A solar panel of 38.8 × 23.2 × 2.8 mm and 4 g must be held face up on top of a toy car, in sun and dust. It stands on a post 10 mm across with an 8 mm hole, beaded to 7.84 mm at 3.1 to 3.4 mm depth, under the panel's centre. Two 1 mm leads leave the panel's top face over its front edge, 2.5 mm each side of the middle, and children will tug at them. The cells come within 1.2 mm of the panel's rear edge and mustn't be shaded. The works fit 50,000 panels a year, without glue or screws.

Without glue or screws, the panel has to snap in, and whatever holds it may cover only its margin. I make an ABS tray of 41.6 × 26 × 5 mm with 1.2 mm walls and a 1.5 mm floor. The panel has 0.2 mm of play all round.

Its rear edge goes under two hooks at a slant, then its front edge snaps past two barbs 2.5 mm wide. All reach in by 0.85 mm, which stays off the cells. The panel passes the barbs aslant, when it measures 23.37 mm from its upper rear edge to its lower front edge, so the front wall has to bow by 0.6 mm. A slot along its foot frees it to do so. The slot also cuts into the wall's inner face, which gives the panel 0.1 mm more play in front. Wherever it slides, at least 0.35 mm of hook or barb still holds it.

That slot and two rear windows also let posts of the mould's core form the undersides of barbs and hooks, so these need no slides. Two notches, 0.8 mm wide at the foot, pinch the leads as strain relief. A slit peg under the floor clicks into the post.

CAD program (CadQuery, mm):

```python
"""Panel frame. A tray with a guide for the leads and a peg beneath. The panel is tucked under the rear hooks and snaps past the front barbs."""

import math
import cadquery as cq

PITCH = 10
HOLE = 8  # the kit's peg hole
LEAD = 0.3  # lead-in of holes, pegs and sockets
PLAY = 0.1  # of every rigid face in its hole or socket
BEAD_D = 0.98 * HOLE  # as much as ABS strips from a core pin
BEAD_RAMP = 2.5
BEAD_CREST = (3.1, 3.4)
PEG_D, NECK_D = HOLE - PLAY, BEAD_D - PLAY
PEG_L, PEG_BORE = 4.8, 5.8
PEG_SLIT, SLIT_ROOT = 1.2, 0.4  # width, and where it begins
COLLAR_D = HOLE + 0.12  # drawn into the hole, so that a peg doesn't rattle or swivel; it springs in 0.14 a side over the bead
COLLAR_W, COLLAR_CREST = 3.2, (3.65, 4)  # it stands only on the four corners beside the slit, which give
DRAFT = 0.8
TAPER = math.tan(math.radians(DRAFT))
FRAME_L, FRAME_W, FRAME_H, FRAME_WALL, FRAME_FLOOR = 41.6, 26, 5, 1.2, 1.5
TAB_X, TAB_W, TAB_REACH, TAB_RISE = 14, 6, 0.85, 0.9
TAB_BARB, TAB_PLAY = 2.5, 0.15  # width of a front tab's barb, and play above the panel
WINDOW_L, WINDOW_W = 7, 1.4
GUIDE_W, NOTCH_W, LEAD_X = 14, 1.6, 2.5
NOTCH_GRIP = 0.8  # the foot of a notch pinches its lead as a strain relief
PANEL_T = 2.8
UP = (True, True, False)


def turned(points):
    """The solid of a (radius, z) outline about z."""
    return cq.Workplane("XZ").polyline(points).close().revolve(360, (0, 0, 0), (0, 1, 0))


def peg(slit_root=SLIT_ROOT):
    """The kit's hollow peg, standing on z = 0 and slit along x: root, neck and collar."""
    r, neck, collar, bore = PEG_D / 2, NECK_D / 2, COLLAR_D / 2, PEG_BORE / 2
    root, nose, tip = BEAD_RAMP - LEAD, PEG_L - LEAD, neck - LEAD / 3
    return (
        turned([(bore + LEAD, BEAD_CREST[1]), (neck, BEAD_CREST[1]), (collar, COLLAR_CREST[0]), (collar, COLLAR_CREST[1]), (tip, PEG_L), (bore + LEAD, PEG_L)])
        .intersect(cq.Workplane().box(PITCH, COLLAR_W, PEG_L, centered=UP))
        .union(turned([(bore, -PLAY), (r + TAPER * (root + PLAY), -PLAY), (r, root), (neck + TAPER * (BEAD_CREST[1] - BEAD_RAMP), BEAD_RAMP),
                       (neck - TAPER * (nose - BEAD_CREST[1]), nose), (tip, PEG_L), (bore + TAPER * PEG_L, PEG_L)]))
        .cut(cq.Workplane(origin=(0, 0, slit_root)).box(PITCH, PEG_SLIT, PEG_L, centered=UP))
    )


def frame_windows():
    """A window under each rear hook, and a slot that frees the whole front wall to bow out"""
    middle = FRAME_W / 2 - FRAME_WALL + 0.15 - WINDOW_W / 2
    height = FRAME_FLOOR + PANEL_T + TAB_PLAY
    return (
        cq.Workplane()
        .pushPoints([(-TAB_X, middle), (TAB_X, middle)])
        .rect(WINDOW_L, WINDOW_W)
        .extrude(height, taper=DRAFT)
        .union(
            cq.Workplane()
            .center(0, -middle)
            .rect(FRAME_L - 2 * FRAME_WALL - 0.4, WINDOW_W)
            .extrude(height, taper=DRAFT)
        )
    )


inner, seat, top = FRAME_W / 2 - FRAME_WALL, FRAME_FLOOR + PANEL_T + TAB_PLAY, FRAME_H + TAB_RISE
hook = [(inner - TAB_REACH, seat), (inner + 1, seat), (inner + 1, top), (inner + 0.1, top), (inner - TAB_REACH, seat + 0.5)]
barb = [(-y, z) for y, z in hook[::-1]]

outline = cq.Sketch().rect(FRAME_L, FRAME_W).vertices().fillet(0.5)
rim = cq.Workplane(origin=(0, -inner - 0.5, FRAME_H))
cavity_l, cavity_w, spread = FRAME_L - 2 * FRAME_WALL, 2 * inner, 2 * FRAME_H * TAPER
cavity = (
    cq.Workplane(origin=(0, 0, FRAME_FLOOR))
    .rect(cavity_l, cavity_w)
    .workplane(offset=FRAME_H)
    .rect(cavity_l + spread, cavity_w + spread)
    .loft(ruled=True)
)
frame = (
    cq.Workplane()
    .placeSketch(outline)
    .extrude(FRAME_H, taper=DRAFT)
    .union(rim.box(GUIDE_W, 1, TAB_RISE, centered=UP))
    .union(rim.pushPoints([(-TAB_X, 0), (TAB_X, 0)]).box(TAB_W, 1, TAB_RISE, centered=UP))
    .cut(cavity)
)

for x in (-LEAD_X, LEAD_X):
    grip = (
        cq.Workplane("XZ", origin=(x, -inner, FRAME_FLOOR + PANEL_T + FRAME_H / 2))
        .rect(NOTCH_GRIP, FRAME_H)
        .extrude(1.5 * FRAME_WALL, both=True)
    )
    funnel = (
        cq.Workplane("XZ", origin=(x, -inner, top))
        .polyline([(-NOTCH_W / 2, 0), (0, -2 * TAB_RISE), (NOTCH_W / 2, 0)])
        .close()
        .extrude(1.5 * FRAME_WALL, both=True)
    )
    frame = frame.cut(grip).cut(funnel)

for x in (-TAB_X - TAB_W / 2, TAB_X - TAB_W / 2):
    frame = frame.union(cq.Workplane("YZ", origin=(x, 0, 0)).polyline(hook).close().extrude(TAB_W))
for x in (TAB_W / 2 - TAB_X - TAB_BARB, TAB_X - TAB_W / 2):
    frame = frame.union(cq.Workplane("YZ", origin=(x, 0, 0)).polyline(barb).close().extrude(TAB_BARB))

result = frame.cut(frame_windows()).union(peg().rotate((0, 0, 0), (1, 0, 0), 180))
```
